Please design the plate on which our palletizing robot stands. Take its centre and top face as datum. Eight M20 anchors hold it to concrete, at (±445, ±330) and (±330, ±445) mm. A welded steel plinth, 830 mm square outside with 200 mm corners, stands centred on top. The loaded arm tips the machine with up to 6 kN m in any direction.

A cable clamp is held by two M6 screws at (−73, 126.4) and (−47, 81.4), and an earth lug by one M6 at (45, 145). The finished base is later bolted to a milling table through four 9 mm holes on a 382 mm circle, at 45° to the axes; the same holes drain it. The floor patch is 1.1 m square. We need 120 a year.

The plinth is welded on, so the plate is mild steel, laser-cut with its anchor holes and its 9 mm holes. The three M6 holes are drilled 5 mm and tapped, as a laser cuts no clean 5 mm hole through 15 mm of steel.

A 960 mm square leaves 35 mm from each anchor's centre to the edge. Inward there are 57 mm to the plinth's rounded corner, enough for an M20 washer and the weld. The 130 mm corners cut off material that no anchor uses.

Thickness follows from the tipping moment. The four far anchors act about 0.87 m from the opposite edge, so each pulls 6,000 / 0.87 / 4 = 1.7 kN. Over the 57 mm to the wall that is 97 N m. A 60 mm wide strip of 15 mm plate then sees 97,000 / 2,250 = 43 MPa. The same 15 mm gives the M6 holes more than two diameters of thread. Anchor holes are 22 mm, to allow for drilling errors in the concrete.

CAD program (FreeCAD, mm):

```python
"""Floor plate. Its underside is z = 0; the brief's datum, the top face, is z = 15."""

import math
import FreeCAD as App
import Part
from FreeCAD import Vector


def sin(degrees):
    return math.sin(math.radians(degrees))


def cos(degrees):
    return math.cos(math.radians(degrees))


def circle(d, count, first=0):
    """Spots on a bolt circle."""
    return [(d / 2 * cos(first + 360 * k / count), d / 2 * sin(first + 360 * k / count)) for k in range(count)]


def grid(us, vs):
    return [(u, v) for u in us for v in vs]


def both(size, middle=0):
    return (middle - size, middle + size)


FLOOR, FLOOR_R, FLOOR_T = 960, 130, 15
ANCHOR_D, ANCHORS = 22, grid(both(445), both(330)) + grid(both(330), both(445))
DRAIN_HOLES = circle(382, 4, 45)
LOOM_R = 120
LOOM_START = 120
PIPE_CLAMP_HOLES = grid(both(26), (0,))
BASE_EARTH = (45, 145)


def drill(shape, spots, d):
    return shape.cut([Part.makeCylinder(d / 2, FLOOR_T + 2, Vector(x, y, -1)) for x, y in spots])


SADDLE_TURN = App.Rotation(Vector(0, 0, 1), LOOM_START)
SADDLE_SPOTS = [tuple(SADDLE_TURN.multVec(Vector(LOOM_R + u, v, 0)))[:2] for u, v in PIPE_CLAMP_HOLES]

plate = Part.makeBox(FLOOR, FLOOR, FLOOR_T, Vector(-FLOOR / 2, -FLOOR / 2, 0))
corners = [e for e in plate.Edges if e.BoundBox.ZLength > FLOOR_T / 2]
plate = plate.makeFillet(FLOOR_R, corners)
plate = drill(plate, ANCHORS, ANCHOR_D)
plate = drill(plate, DRAIN_HOLES, 9)
plate = drill(plate, [*SADDLE_SPOTS, BASE_EARTH], 6)

result = plate
Part.show(result)
```
